Each end of a small air manifold has to be shut for good by this piece. The manifold is a PP tube, 8 mm outside, with a bore of 5 mm at its square-cut end; the wall of the box round it is 2 mm beyond that end. Air inside swings between +1.5 and −0.85 bar, some 90,000 times a year, and a leak would weaken every finger of the exercise glove that it feeds. The joint never has to be opened. Two go into each glove, so 60,000 are needed a year.

A permanent, tight joint to a PP tube is best welded, since adhesives hold poorly on PP. So this piece is PP too, injection moulded along its axis, and round so that it can be spin-welded.

A flange 7 mm in diameter and 1.2 mm thick lies on the tube's end. It welds on the ring between the 5 mm bore and its own edge, π/4 × (7² − 5²) = 19 mm². Even over the whole flange, 1.5 bar pushes with only 6 N, or 0.3 MPa on the weld. The flange stays 0.5 mm inside the tube's outer edge, which leaves room for weld flash, and ends 0.8 mm short of the box wall.

A spigot 4.75 mm in diameter and 1.5 mm long centres the piece while it spins, with 0.125 mm of play on each side. Its end has a 0.3 mm chamfer to find the bore.

The part in CadQuery (millimetres):

```python
"""Bung. Shuts an end of the manifold's main bore."""

import cadquery as cq

PLAY = 0.25  # on the diameter, between spigot and bore
MAIN_BORE = 5
BUNG_D, BUNG_L, BUNG_T = 7, 1.5, 1.2  # spin-welded on its flange

spigot = (MAIN_BORE - PLAY) / 2

result = (
    cq.Workplane("YZ")
    .circle(BUNG_D / 2)
    .extrude(BUNG_T)
    .union(
        cq.Workplane("YZ")
        .circle(spigot)
        .extrude(-BUNG_L)
        .faces("<X")
        .chamfer(0.3)
    )
)
```
